We need the servo's upper housing, which closes the gear room and bolts to the car. Datum: middle of the servo's underside, z up, x toward the output.

- Car: mounting face z = 27.2, four 4.5 mm holes on 48.5 × 10 mm, opening 41 × 20.5 mm, 61 mm free lengthwise.
- Case below: pads at z = 24.2, lip 38 × 17.5 mm up to z = 25.3, gasket round it. Four 2 mm tapping screws on 35 × 14.4 mm end at z = 29.8.
- Gear pins, 1.5 mm, at x = -1.25 and -10.25, tops at z = 36.3; gears end below z = 34.8.
- Output at x = 9.75: journal 5.95 mm, bush 6 × 9 × 2 from z = 35, O-ring 6 × 1 above it. The horn needs the spline free from z = 38.7.
- The output gear is 17.2 mm across. Its tab, 1.8 mm wide, 7.3 mm radius, top z = 33.6, must stop at ±95° under 0.34 N·m.
- Label 10.2 × 15.4 mm.

Wet use, 200,000 a year.

Roof, tabs, bearing seats and stops come out of one mould in glass-filled nylon. One core forms both pin sockets and the bush seat, which keeps their centres together.

The sockets are 1.51 mm, a close push fit, so the pins are held at their upper ends and also locate this part. Eight crush ribs grip the bush 0.09 mm tight, which absorbs moulding scatter. Above it, a 7.65 mm gland leaves the O-ring 0.85 mm beside the journal, a 15% squeeze.

Two lugs, 1.8 mm thick, hang from the roof to z = 31.6. They meet the tab over 2.4 × 2 mm; 0.34 N·m at 6.1 mm is 56 N, or 12 MPa.

The tabs are 55 mm over all and 2.3 mm thick, with a rib between each pair of holes. Screw posts reach down to the pads, and the flat rim outside them presses the gasket. A raised panel, 17 mm wide, takes the label.

The part in CadQuery (millimetres):

```python
"""Top case."""

from math import radians, tan

import cadquery as cq

LENGTH, WIDTH, CORNER_R = 40.5, 20, 1
DRAFT, ROOF_DRAFT = 0.6, 2
WALL = 1.1
CHAMFER = 0.3
UPPER_SEAM_Z = 24
TAB_SPAN, TAB_W, TAB_Z, TAB_T, TAB_R = 55, 17.8, 27.2, 2.3, 1.2
MOUNT_PITCH_X, MOUNT_PITCH_Y, MOUNT_D = 48.5, 10, 4.5
TAB_RIB_W, TAB_RIB_H, TAB_RIB_L, TAB_RIB_NOSE_H = 1.5, 1.9, 3.7, 1
SHOULDER_Z, SHOULDER_R = 36.2, 0.7
SLOPE_X, SLOPE_ANGLE = -8.5, 15  # the shoulder falls toward the motor end
BEVEL_X, BEVEL_ANGLE = 18.1, 55  # and is bevelled at the output end
PLATEAU_Z, PLATEAU_W, PLATEAU_X = 37, 17.6, -0.3
PANEL_Z, PANEL_W, PANEL_X0, PANEL_X1, RAMP_ANGLE = 37.3, 17, -13.2, -1.6, 42
RAMP_CREST_R, RAMP_FOOT_R, RAMP_TOE_L, RAMP_TOE_ANGLE = 1.2, 4, 1.2, 20
TONGUE_X, TONGUE_R, TONGUE_GAP = -1.3, 2.1, 1.2
CROWN_R = 0.25
DIMPLE_X, DIMPLE_PITCH, DIMPLE_D, DIMPLE_DEPTH = 2.2, 10.2, 2.4, 0.4
TONGUE_DIMPLE_D, TONGUE_DIMPLE_DEPTH = 1.2, 0.1
STEP_D, STEP_H, STEP_R = 13.4, 0.4, 0.3
BOSS_FOOT_D, BOSS_D, BOSS_Z, BOSS_R, BOSS_BLEND = 11.2, 10.4, 38.7, 0.9, 0.7
ROOM_L, ROOM_W = 38.2, 17.7
LIP_H = 1.3
LEAD_IN = 0.2
SEAM_GAP = 0.2
SCREW_PITCH_X = 35
SCREW_PITCH_Y = 14.4
TOP_POST_R = 1.75
SCREW_D = 2
SCREW_PILOT_D = 1.7
SCREW_PILOT_DEPTHS = 8.4, 9.4  # at the motor end and at the output end
OUTPUT_X, OUTPUT_CENTRES, PIN_CENTRES = 9.75, 11, 9
CENTRE_X = OUTPUT_X - OUTPUT_CENTRES
MOTOR_X = CENTRE_X - PIN_CENTRES
END_PLAY, THRUST_PLAY = 0.1, 0.15  # at each face of the two gears on the centre pin, and of the other two
CRUSH, CRUSH_RIB_R = 0.09, 0.12  # the bush sits on ribs, this much tight across
PIN_SOCKET_D = 1.51
PIN_BOSS_D = 3.6
PIN_TOP_Z = 36.3
PIN_END_ROOM = 0.2
SOCKET_Z = 34.8
HUB_Z = 34.85
TRAVEL = 95  # each way from centre
STOP_TAB_W = 1.8
STOP_LUG_T, STOP_LUG_R, STOP_LUG_Z = 1.8, 4.9, 31.6
BUSH_D = 9
BUSH_L = 2
BUSH_SEAT_D = 9.1
BUSH_Z = HUB_Z + THRUST_PLAY
GLAND_D = 7.65
GLAND_H = 1.15
SHAFT_HOLE_D = 6.2


def level(z, x=0):
    """A workplane at height z, centred on the shaft at x."""
    return cq.Workplane("XY", origin=(x, 0, z))


def cones(z, points, bottom_r, top_r, height):
    """Upright cones that stand at height z on each of the points."""
    cone = cq.Solid.makeCone(bottom_r, top_r, height)
    return level(z).pushPoints(points).eachpoint(lambda loc: cone.moved(loc), True)


def rounded_rectangle(length, width, radius):
    """A rectangle with all its corners rounded."""
    return cq.Sketch().rect(length, width).vertices().fillet(radius)


def rounded_polygon(points, corners):
    """A polygon with some corners rounded, each given with its radius."""
    sketch = cq.Sketch().polygon([*points, points[0]])
    for corner, radius in corners:
        nearest = cq.selectors.NearestToPointSelector((corner[0], corner[1], 0))
        sketch = sketch.reset().vertices(nearest).fillet(radius)
    return sketch.reset()


def room_outline():
    """The inside of the case walls, less four screw posts."""
    post_x, post_y = SCREW_PITCH_X / 2, SCREW_PITCH_Y / 2
    return (
        cq.Sketch()
        .rect(ROOM_L, 2 * (post_y - TOP_POST_R))
        .rect(2 * (post_x - TOP_POST_R), ROOM_W)
        .clean()
        .vertices(cq.selectors.BoxSelector((-post_x, -post_y, -1), (post_x, post_y, 1)))
        .fillet(TOP_POST_R)
        .reset()
    )


def ribbed_seat(z, diameter, held_d, ribs, depth):
    """A hole with crush ribs, which grip a part of held_d whatever the moulding's scatter."""
    rib_tool = (
        level(z, OUTPUT_X)
        .polarArray((held_d - CRUSH) / 2 + CRUSH_RIB_R, 180 / ribs, 360, ribs)
        .circle(CRUSH_RIB_R)
        .extrude(depth)
    )
    return level(z, OUTPUT_X).circle(diameter / 2).extrude(depth).cut(rib_tool)


def shoulder_profile(inset=0.0):
    """The roof from the side, sloping at one end and bevelled at the other."""
    end, top = LENGTH / 2 + 1, SHOULDER_Z - inset
    slope_x = SLOPE_X + inset * tan(radians(SLOPE_ANGLE / 2))
    bevel_x = BEVEL_X - inset * tan(radians(BEVEL_ANGLE / 2))
    return cq.Workplane("XZ").polyline([
        (-end, 0), (end, 0), (end, top - (end - bevel_x) * tan(radians(BEVEL_ANGLE))), (bevel_x, top),
        (slope_x, top), (-end, top - (end + slope_x) * tan(radians(SLOPE_ANGLE))),
    ]).close()


def panel_profile(inset=0.0):
    """The label panel from the side; its ramp is rounded at the crest and runs out into the shoulder's slope."""
    ramp, slope = tan(radians(RAMP_ANGLE)), tan(radians(SLOPE_ANGLE))
    top, bottom = PANEL_Z - inset, TAB_Z + TAB_T + 3
    crest = PANEL_X0 + inset * tan(radians(RAMP_ANGLE / 2)), top
    run = (PANEL_Z - SHOULDER_Z + (SLOPE_X - PANEL_X0) * slope) / (ramp - slope)
    foot = crest[0] - run, top - run * ramp
    toe = foot[0] - RAMP_TOE_L, foot[1] - RAMP_TOE_L * tan(radians(RAMP_TOE_ANGLE))
    points = [toe, (toe[0], bottom - inset), (PANEL_X1 - inset, bottom - inset), (PANEL_X1 - inset, top), crest, foot]
    return cq.Workplane("XZ").placeSketch(
        rounded_polygon(points, [(crest, RAMP_CREST_R), (foot, RAMP_FOOT_R)])
    )


roof_z = SHOULDER_Z - WALL + END_PLAY
girth = level(TAB_Z).placeSketch(rounded_rectangle(LENGTH, WIDTH, CORNER_R))
case = (
    girth.extrude(PANEL_Z - TAB_Z, taper=ROOF_DRAFT)
    .intersect(shoulder_profile().extrude(WIDTH, both=True))
)
# The rim of the roof, without the creases across it
case = (
    case.faces().filter(lambda f: f.normalAt().z > 0.5)
    .edges().filter(lambda e: abs(e.Center().y) > 1 or e.Center().z < SHOULDER_Z - 0.1)
    .fillet(SHOULDER_R)
)
skirt = (
    girth.extrude(TAB_Z - UPPER_SEAM_Z - SEAM_GAP, taper=DRAFT)
    .rotate((0, 0, TAB_Z), (1, 0, TAB_Z), 180)
)
case = case.union(skirt)

# Plateau round the output, notched for the tongue
bevel = tan(radians(BEVEL_ANGLE))
plateau = (
    cq.Workplane("XZ")
    .polyline([
        (PLATEAU_X, SHOULDER_Z - WALL / 2), (BEVEL_X + WALL / 2 / bevel, SHOULDER_Z - WALL / 2),
        (BEVEL_X - (PLATEAU_Z - SHOULDER_Z) / bevel, PLATEAU_Z), (PLATEAU_X, PLATEAU_Z),
    ])
    .close()
    .extrude(PLATEAU_W / 2, both=True)
    .cut(level(SHOULDER_Z, TONGUE_X).circle(TONGUE_R + TONGUE_GAP).extrude(2 * WALL, both=True))
    .faces(">Z").edges().fillet(CROWN_R)
)
dimples = [(DIMPLE_X, -DIMPLE_PITCH / 2), (DIMPLE_X, DIMPLE_PITCH / 2)]
plateau = plateau.cut(
    cones(PLATEAU_Z - DIMPLE_DEPTH, dimples, DIMPLE_D / 2 - DIMPLE_DEPTH, DIMPLE_D / 2, DIMPLE_DEPTH)
)
case = case.union(plateau)

# Label panel with its ramp and tongue
tongue = (
    level(PANEL_Z, TONGUE_X - TONGUE_R / 2)
    .slot2D(3 * TONGUE_R, 2 * TONGUE_R)
    .extrude(SHOULDER_Z - WALL - PANEL_Z)
)
panel = panel_profile().extrude(PANEL_W / 2, both=True).union(tongue)
panel = (
    panel.faces().filter(lambda f: f.normalAt().z > 0.5)
    .edges().filter(lambda e: abs(e.Center().y) > 1 or e.Center().x > PANEL_X1)
    .fillet(CROWN_R)
)
panel = panel.cut(level(PANEL_Z, TONGUE_X).circle(TONGUE_DIMPLE_D / 2).extrude(-TONGUE_DIMPLE_DEPTH))
case = case.union(panel)

# Stepped boss
corners = [(STEP_D / 2, STEP_H), (BOSS_FOOT_D / 2, STEP_H + CROWN_R), (BOSS_D / 2, BOSS_Z - PLATEAU_Z)]
boss = rounded_polygon(
    [(0, -STEP_H), (STEP_D / 2, -STEP_H), *corners, (0, BOSS_Z - PLATEAU_Z)],
    list(zip(corners, (STEP_R, BOSS_BLEND, BOSS_R))),
)
case = case.union(
    cq.Workplane("XZ", origin=(OUTPUT_X, 0, PLATEAU_Z)).placeSketch(boss).revolve(360, (0, 0, 0), (0, 1, 0))
)

# Mounting tabs and their ribs
case = case.union(
    level(TAB_Z).placeSketch(rounded_rectangle(TAB_SPAN, TAB_W, TAB_R)).extrude(TAB_T, taper=ROOF_DRAFT)
)
root, tip = LENGTH / 2 - WALL / 2, LENGTH / 2 + TAB_RIB_L
nose = tip - TAB_RIB_NOSE_H / 2, TAB_RIB_NOSE_H
side = rounded_polygon([(root, 0), (tip, 0), nose, (root, TAB_RIB_H)], [(nose, TAB_RIB_NOSE_H)])
rib = (
    cq.Workplane("XZ", origin=(0, 0, TAB_Z + TAB_T))
    .placeSketch(side)
    .extrude(TAB_RIB_W / 2, both=True)
)
case = case.union(rib).union(rib.mirror("YZ"))
case = case.cut(
    level(TAB_Z).rarray(MOUNT_PITCH_X, MOUNT_PITCH_Y, 2, 2).circle(MOUNT_D / 2).extrude(TAB_T)
)

# Gear room
room = (
    shoulder_profile(SHOULDER_Z - roof_z).extrude(WIDTH, both=True)
    .union(panel_profile(WALL).extrude(PANEL_W / 2 - WALL, both=True))
    .intersect(
        level(UPPER_SEAM_Z + LIP_H).placeSketch(room_outline()).extrude(PANEL_Z - UPPER_SEAM_Z, taper=DRAFT)
    )
)
case = case.cut(room).cut(level(UPPER_SEAM_Z).placeSketch(room_outline()).extrude(LIP_H))
for end, depth in zip((-1, 1), SCREW_PILOT_DEPTHS):
    screws = [(end * SCREW_PITCH_X / 2, -SCREW_PITCH_Y / 2), (end * SCREW_PITCH_X / 2, SCREW_PITCH_Y / 2)]
    seam_z = UPPER_SEAM_Z + SEAM_GAP
    case = case.cut(
        cones(seam_z, screws, SCREW_PILOT_D / 2, SCREW_PILOT_D / 2 - depth * tan(radians(DRAFT)), depth)
    )
    case = case.cut(cones(seam_z, screws, SCREW_D / 2, SCREW_D / 2 - CHAMFER, CHAMFER))

# Pin sockets; the two pins also dowel the top case to the case below
pins = [(CENTRE_X, 0), (MOTOR_X, 0)]
case = (
    case.union(
        cones(SOCKET_Z, pins, PIN_BOSS_D / 2 - CHAMFER, PIN_BOSS_D / 2, PANEL_Z - WALL - SOCKET_Z + END_PLAY)
    )
    .cut(level(SOCKET_Z).pushPoints(pins).circle(PIN_SOCKET_D / 2).extrude(PIN_TOP_Z + PIN_END_ROOM - SOCKET_Z))
    .cut(cones(SOCKET_Z, pins, PIN_SOCKET_D / 2 + LEAD_IN, PIN_SOCKET_D / 2, LEAD_IN))
)

# Stop lugs
lug = (
    cq.Workplane("XY", origin=(STOP_LUG_R, STOP_TAB_W / 2, STOP_LUG_Z))
    .box(ROOM_W / 2 - STOP_LUG_R + 0.3, STOP_LUG_T, roof_z + END_PLAY - STOP_LUG_Z, centered=False)
    .rotate((0, 0, 0), (0, 0, 1), TRAVEL)
    .translate((OUTPUT_X, 0, 0))
)
case = case.union(lug).union(lug.mirror("XZ"))

# Bush seat, O-ring gland and shaft hole
shaft = [(OUTPUT_X, 0)]
case = case.cut(ribbed_seat(roof_z, BUSH_SEAT_D, BUSH_D, 8, BUSH_Z + BUSH_L - roof_z))
case = case.cut(cones(roof_z, shaft, BUSH_D / 2 + LEAD_IN, BUSH_D / 2 - LEAD_IN, 2 * LEAD_IN))
for diameter, top in ((GLAND_D, BUSH_Z + BUSH_L + GLAND_H), (SHAFT_HOLE_D, BOSS_Z)):
    case = case.cut(level(roof_z, OUTPUT_X).circle(diameter / 2).extrude(top - roof_z))
case = case.cut(
    cones(BUSH_Z + BUSH_L, shaft, GLAND_D / 2 + LEAD_IN * tan(radians(30)), GLAND_D / 2, LEAD_IN)
)

result = case
```
